- Foot of a table-top robot arm. It lies flat on a work surface of 1.5 mm sheet with 8 mm holes at 50.8 mm pitch.
- Datum: the arm's turning axis, x across, y to the rear. Surface holes fall at x = ±76.2 and ±127 in rows at y = -87 and 217.8.
- Four feet sit in the plate with 9.06 mm shanks, and their 7.7 mm ends enter the surface's holes at x = ±127. Three push fasteners for 7 mm holes go in at (-76.2, -87) and (±76.2, 217.8); each holds 150 N, and their grip is 5.5 mm, sheet included.
- It carries posts tapped M5 at (±68, -30) and (±68, 152), and a pedestal with M4 nuts at (±101, -30) and (±101, 161).
- A motor on a 94 x 74 mm mount, centred at (0, 110), must come out downwards.
- Tipping moment: 29 N m in any direction.
- Room: 300 x 360 mm. Dry classroom. 100 a year.

The fasteners' grip settles the thickness: 5.5 less the 1.5 mm sheet leaves 4 mm. The outline is 270 x 324.8 mm, which puts 8 mm beyond the feet's centres at the sides and 10 mm at front and back.

Flat mild steel, laser cut, needs no tooling. The feet's holes are then reamed to 9 mm for a 0.06 mm press fit, and kept free of paint.

Apart from the feet and fasteners, nothing may stand out underneath, so the post and pedestal screws are countersunk from below. An M5 cone is 2.9 mm deep and fits in the 4 mm. Across posts 136 mm apart, 29 N m pulls 29 / 0.136 / 2 = 107 N on each M5 screw, and along the 182 mm between front and rear posts 80 N. Tipped toward a corner, one screw takes √(107² + 80²) = 133 N, which is little.

The push fasteners have less to spare. Tipped over its edge at x = -135, the plate hangs on the one fastener at x = 76.2, which takes 29 / 0.211 = 137 N of its 150 N. A fourth, in the free hole at (76.2, -87), would halve that.

A hatch of 104 x 177 mm lets the motor out with 5 mm to spare on each side of its mount. It still leaves 8 mm between its edge and the posts. Four 6.6 mm holes complete the plate. The fasteners have one row of holes at each end, on the surface's own rows. A second row 14 mm further in, at y = -73 and 203.8, would meet no hole in the surface.

The model, in FreeCAD:

```python
"""Base plate."""

import FreeCAD as App
import Part
from FreeCAD import Vector

CLEAR = {2: 2.4, 2.5: 2.9, 3: 3.4, 4: 4.5, 5: 5.5, 6: 6.6}
SINK = 2.24
GRID = 50.8
PLATE_W = 270
PLATE_FRONT = -97
PLATE_T = 4
LOCK_D = 7
LOCK_INSET = 10
PLATE_BACK = PLATE_FRONT + 6 * GRID + 2 * LOCK_INSET
GRID_ROWS, LOCK_X = (PLATE_FRONT + LOCK_INSET, PLATE_BACK - LOCK_INSET), 1.5 * GRID
STUDS = [(s * 2.5 * GRID, y) for s in (-1, 1) for y in GRID_ROWS]
STUD_SHANK = 9
HATCH = (-52, -12, 52, 165)  # the base motor and its belt are set and changed through it
BOLT_HOLES = [(x, y) for x in (-120, 120) for y in (PLATE_FRONT + 31, PLATE_BACK - 31)]
PED_X = 111
PED_FRONT = -52
PED_BACK = 183
PED_SCREWS = [(x, y) for x in (10 - PED_X, PED_X - 10) for y in (PED_FRONT + 22, PED_BACK - 22)]
POSTS = [(x, y) for x in (-68, 68) for y in (-30, 152)]


def slab(x0, y0, x1, y1, radius, height):
    box = Part.makeBox(x1 - x0, y1 - y0, height, Vector(x0, y0, 0))
    return box.makeFillet(radius, [e for e in box.Edges if e.BoundBox.ZLength > height / 2])


def rounds(points, d, height):
    return [Part.makeCylinder(d / 2, height, Vector(x, y, 0)) for x, y in points]


PLATE_SCREWS = {5: POSTS, 4: PED_SCREWS}

plate = slab(-PLATE_W / 2, PLATE_FRONT, PLATE_W / 2, PLATE_BACK, 5, PLATE_T)
plate = plate.cut(slab(*HATCH, 8, PLATE_T))
plate = plate.cut(rounds(STUDS, STUD_SHANK, PLATE_T))
plate = plate.cut(rounds(BOLT_HOLES, CLEAR[6], PLATE_T))
plate = plate.cut(rounds([(s * LOCK_X, y) for s in (-1, 1) for y in GRID_ROWS], LOCK_D, PLATE_T))  # only where the work surface has holes
for d, points in PLATE_SCREWS.items():  # sunk, so that the plate lies flat on the work surface
    hole_r, sink_r = CLEAR[d] / 2, SINK * d / 2
    plate = plate.cut(rounds(points, CLEAR[d], PLATE_T))
    plate = plate.cut([Part.makeCone(sink_r, hole_r, sink_r - hole_r, Vector(x, y, 0)) for x, y in points])

result = plate
Part.show(result)
```
